Between the lifting strap of a patient hoist and the spreader bar below it goes one link. Everything hangs on it: 300 kg, so 2,940 N, swinging up to 10°.

From below comes the bar's swivel pin, 11.98 mm thick. An M6 cross bolt passes through it, and I take that bolt's axis as datum. The pin ends 8 mm above the datum. The bar's boss, which turns under the link, has its top 11 mm below the datum.

From above comes the strap's sewn loop, 23 mm wide and 11 mm thick over the eye, round a hardened 8 mm pin that must sit snugly in the link. The strap pin's circlips and the cross bolt's head and nut all bear on side faces 32 mm apart.

The bolt has to come out by hand tools when the bar is changed. Staff handle the link daily and wipe it down. 300 a year.

The load comes in by one cross pin and leaves by another, so I make a solid block with a fork at the top and a socket at the bottom. It is sawn from 40 × 20 mm flat bar in 304 stainless, which stands wiping without a coating, then milled to 32 × 18 mm, and is 48 mm high.

The fork's slot is 24 mm wide for the 23 mm loop and 20 deep, with 3.5 mm corner radii from the cutter. That leaves two cheeks 4 mm thick. Beside the 8 mm hole each has (18 − 8) × 4 = 40 mm², less 0.9 mm² for its four rounded edges, so half the load makes 38 MPa. The 5 mm of metal above the hole, rounded at the top, shears at the same 38 MPa. The hole is only 0.03 mm over the pin.

The socket is 12.1 mm wide and 17 deep, 1 mm more than the pin needs. Its drill point still leaves about 7 mm of solid metal under the fork. The 6.1 mm cross hole lies 8 mm above the lower face, so the link stays 3 mm clear of the turning boss. The strap pin sits 31 mm above the bolt, which keeps the loop off the fork's floor.

Staff handle the link daily, and the loop's webbing runs only 0.5 mm from the cheeks. Sharp edges would scratch hands and chafe the loop that carries the patient, so the block's outer edges and those of the fork's slot are rounded to 1 mm. That takes only 2% off the cheeks' sections. The holes' edges are only deburred, because the strap pin and its circlips bear there.

CAD program (build123d, mm):

```python
"""Connector. A fork for the strap's loop above a socket for the swivel pin.
The origin is the middle of the lower face, 8 mm below the cross bolt's axis; z points up and both pins lie along x."""

from build123d import *

PRESS = 0.02  # the strap pin's hole is 1.5 times this over the pin
CROSS_PIN_D = 6
LINK, LINK_SOCKET, LINK_GAP, LINK_PIN_D, LINK_PINS = (32, 18, 48), (12.1, 17), (24, 20), 8, (8, 39)
LINK_ROUND = 1  # on the outer edges and the fork's, for hands and webbing; the holes' edges are only deburred


def span(x0, x1, y0, y1, radius=0):
    """A rectangle between its limits."""
    with BuildSketch() as sketch:
        with Locations(((x0 + x1) / 2, (y0 + y1) / 2)):
            RectangleRounded(x1 - x0, y1 - y0, radius) if radius else Rectangle(x1 - x0, y1 - y0)
    return sketch.sketch


def round_bar(d, z0, z1, at=(0, 0), plane=Plane.XY):
    return Solid.make_cylinder(d / 2, z1 - z0, Plane(plane.from_local_coords((*at, z0)), plane.x_dir, plane.z_dir))


def drilled(d, depth, at, along):
    """A blind hole with the drill's point."""
    with BuildPart() as hole:
        with BuildSketch(Plane.XZ):
            Polygon((0, 0), (d / 2, 0), (d / 2, depth), (0, depth + 0.3 * d), align=None)
        revolve(axis=Axis.Z)
    return Plane(at, z_dir=along) * hole.part


width, thick, height = LINK
with BuildPart() as link:
    with BuildSketch(Plane.XZ):
        add(span(-width / 2, width / 2, 0, height))
        add(span(-LINK_GAP[0] / 2, LINK_GAP[0] / 2, height - LINK_GAP[1], 2 * height, 3.5), mode=Mode.SUBTRACT)
    extrude(amount=thick / 2, both=True)
    levels = link.edges().filter_by(Axis.Y).group_by(Axis.Z)  # lowest and highest are edges, those between only end the slot's corner radii
    fillet([*link.faces().filter_by(Axis.Y).edges(), *levels[0], *levels[-1]], LINK_ROUND)
    add(drilled(*LINK_SOCKET, (0, 0, 0), (0, 0, 1)), mode=Mode.SUBTRACT)
    for d, z in zip((CROSS_PIN_D + 0.1, LINK_PIN_D + 1.5 * PRESS), LINK_PINS):
        add(round_bar(d, -width, width, (0, z), Plane.YZ), mode=Mode.SUBTRACT)

result = link.part
```
